- Holds one end of a scriber's low guide rail and shifts it sideways, to set the play of the cutter holder to 0.03 mm.
- It sits in an aluminium post, in a 6.5 mm bore that is 9 mm deep from the post's inner face.
- The rail's end is 3.98 mm thick and 8.1 mm long, behind a 5.5 mm shoulder. The shoulder stands 2.1 mm off the post's face.
- The rail's axis belongs 0.3 mm above the bore's axis and must move up to 0.3 mm to either side.
- An M4 set screw, square to the bore and 4.5 mm behind the face, locks the setting.
- Load: up to 78 N sideways from the rail.
- Adjusted at assembly and again as the rail's sleeve wears. Dry room, dust, isopropanol.
- Two per tool, 400 a year.

Turning an eccentric bush is the simplest way to move a rail by hundredths of a millimetre. The rail's bore is 0.3 mm off centre, so a quarter turn moves it the full 0.3 mm. Near the middle setting one degree gives 0.3 x 3.14 / 180 = 0.005 mm, fine enough to set 0.03 mm. But the collar has 0.04 mm of play in the post, and the set screw, which comes from the side away from the cutter holder, pushes it across. That could close the whole 0.03 mm. So tighten the screw lightly first, turn the collar against its drag, and only then lock it.

The shank is 6.46 mm thick, which leaves 0.04 mm to turn in the post. It is 8 mm long, so the set screw lands fully on it. The bore is 4 mm, and on its thin side only 0.93 mm of wall remains. As the screw may press there I want steel, so it is C45, turned, bored off centre, milled with two flats on the flange and blackened.

A 7.5 mm flange, 2 mm thick, rests on the post's face. It keeps the collar from sinking into the hole, stays within reach for turning, and meets the rail's shoulder. On a smooth, round rim a tool would find no hold, so the flange has two flats, 7 mm across, one on the thin side and one opposite, for a spanner from the side. That leaves 3.5 - 2 - 0.3 = 1.2 mm of wall there. The spanner may be thicker than the flange, as the rail behind it reaches only 2.75 + 0.3 = 3.05 mm from the collar's axis and the jaws stand 3.5 mm off. The bore is blind and 9 mm deep, so the rail's end never touches bottom.

The model, in FreeCAD:

```python
"""Collar. An eccentric bush; z = 0 is the post's inner face, and z runs into the post."""

import FreeCAD as App
import Part
from FreeCAD import Vector

SUPPORT_END_D = 4
COLLAR_D, COLLAR_T = 7.5, 2
COLLAR_AF = 7  # across the flange's two flats, for a spanner
COLLAR_SEAT_D = 6.5
COLLAR_SEAT_L = 8
COLLAR_BORE_L = 9
ECCENTRIC = 0.3
RUN = 0.04
EDGE = 0.3

seat_r = (COLLAR_SEAT_D - RUN) / 2
seat = Part.makeCylinder(seat_r, COLLAR_SEAT_L - EDGE)
tip = Part.makeCone(seat_r, seat_r - EDGE, EDGE, Vector(0, 0, COLLAR_SEAT_L - EDGE))
flange = Part.makeCylinder(COLLAR_D / 2, COLLAR_T, Vector(0, 0, -COLLAR_T))
flats = Part.makeBox(2 * COLLAR_D, COLLAR_AF, 2 * COLLAR_T, Vector(-COLLAR_D, -COLLAR_AF / 2, -1.5 * COLLAR_T))
flange = flange.common(flats)
collar = flange.multiFuse([seat, tip]).removeSplitter()

bore = Part.makeCylinder(SUPPORT_END_D / 2, COLLAR_BORE_L, Vector(0, ECCENTRIC, -COLLAR_T))
collar = collar.cut(bore)

result = collar
Part.show(result)
```
